In a small planetary reducer, the planets' pins stand in a flange and need support at their free ends. The same part closes the greased room. Heights are from the joint's output face, angles from x.
- Posts: tops at 15.2, M2 threads at radius 12.5, 90°, 210° and 330°.
- Pins: Ø3 at radius 10.8, 30°, 150° and 270°, ending at 16.9 with a 0.3 chamfer. Each carries 93 N at peak, about half of it here, along the circle. Their spacing varies slightly.
- Thrust washers, Ø8, bear on the front face.
- The sun, Ø8.88, goes in through the middle; after it a Ø9.4 hub foot turns there, from 15.4 up. The hub's disc spins at 17.5.
- The fixed ring outside has a bore of 34.6 up to 16.3, then 31.6 up to 17.
- Quantity: 6,000 a year.

Round holes on three pressed pins would fight over their spacing. I mill three radial slots instead, 3.02 wide with 0.4 of travel. Their flanks hold each pin along the circle, the way the torque pushes, and the three together centre the plate. A round pin meets a flat flank along a line: at 46 N over the 1.4 of pin short of its chamfer, the Hertz pressure peaks near 650 MPa. With a yield of 500 MPa, 7075-T6 starts to give under such a line at about 1.67 times that, 830 MPa, so the flanks hold with a margin of about 1.3.

The plate is 1.8 thick, from 15.2 to 17, so it stays 0.5 under the spinning disc. It is turned from 7075-T6 bar, with slots and screw holes cut in one set-up, then faced to thickness. The countersinks are Ø4.6, so the M2 heads lie below the face.

Its edges do the sealing. The rim is Ø34 up to 16 and Ø31 above, which leaves 0.3 to the fixed ring all along that step, a small labyrinth. The Ø10 bore lets the sun pass and leaves 0.3 round the hub's foot.

CAD program (CadQuery, mm):

```python
"""Carrier plate. The slots' flanks steady the pins the way that the torque pushes them. It is the lid of the gears' room."""

from math import cos, radians, sin
import cadquery as cq

SEAM = 0.15  # chamfer on each side of a seam
LEAD = 0.3  # lead-in of seats and spigots
CLEARANCE = {2: 2.2, 2.5: 2.7}
NEEDLE_BEARING = (3, 6.5, 6)  # HK0306
MODULE = 0.6
SUN_TEETH = 12
PLANET_TEETH = 24
PLANET_R = MODULE * (SUN_TEETH + PLANET_TEETH) / 2
PLANET_ANGLES = (30, 150, 270)
FACE_WIDTH = NEEDLE_BEARING[2]
THRUST_WASHER = (3.1, 8, 0.3)
END_FLOAT = 0.1  # on each side of a planet
CARRIER_FLOOR = 8.4
GEAR_Z = CARRIER_FLOOR + THRUST_WASHER[2] + END_FLOAT
GEAR_TOP = GEAR_Z + FACE_WIDTH
POST_ANGLES = (90, 210, 330)
POST_TOP = GEAR_TOP + END_FLOAT + THRUST_WASHER[2]
PIN_D = NEEDLE_BEARING[0]
PLATE_D, PLATE_T, PLATE_BORE = 34, 1.8, 10
PLATE_TOP = POST_TOP + PLATE_T
PIN_SLOT_W, PIN_SLOT_TRAVEL = PIN_D + 0.02, 0.4  # three radial slots centre the plate on the pins, whatever their spacing
PLATE_STEP_D = 31
PLATE_STEP_Z = 16
PLATE_SCREW_R = 12.5
PLATE_SINK = 4.6  # the heads lie well under the face, over which the hub spins


def polar(r, angle):
    return r * cos(radians(angle)), r * sin(radians(angle))


PLATE_HOLES = [polar(PLATE_SCREW_R, a) for a in POST_ANGLES]

# (radius, z) round the turned section
PLATE_SECTION = [
    (PLATE_BORE / 2, POST_TOP + SEAM),
    (PLATE_BORE / 2 + SEAM, POST_TOP),
    (PLATE_D / 2 - SEAM, POST_TOP),
    (PLATE_D / 2, POST_TOP + SEAM),
    (PLATE_D / 2, PLATE_STEP_Z - SEAM),
    (PLATE_D / 2 - SEAM, PLATE_STEP_Z),
    (PLATE_STEP_D / 2, PLATE_STEP_Z),
    (PLATE_STEP_D / 2, PLATE_TOP - SEAM),
    (PLATE_STEP_D / 2 - SEAM, PLATE_TOP),
    (PLATE_BORE / 2 + LEAD, PLATE_TOP),
    (PLATE_BORE / 2, PLATE_TOP - LEAD),
]

plate = cq.Workplane("XZ").polyline(PLATE_SECTION).close().revolve(360, (0, 0), (0, 1))

pin_slots = (
    cq.Workplane("XY", origin=(0, 0, POST_TOP))
    .polarArray(PLANET_R, PLANET_ANGLES[0], 360, len(PLANET_ANGLES))
    .slot2D(PIN_SLOT_TRAVEL + PIN_SLOT_W, PIN_SLOT_W)
    .extrude(PLATE_T)
)

result = (
    plate.cut(pin_slots)
    .copyWorkplane(cq.Workplane("XY", origin=(0, 0, PLATE_TOP)))
    .pushPoints(PLATE_HOLES)
    .cskHole(CLEARANCE[2], PLATE_SINK, 90)
)
```
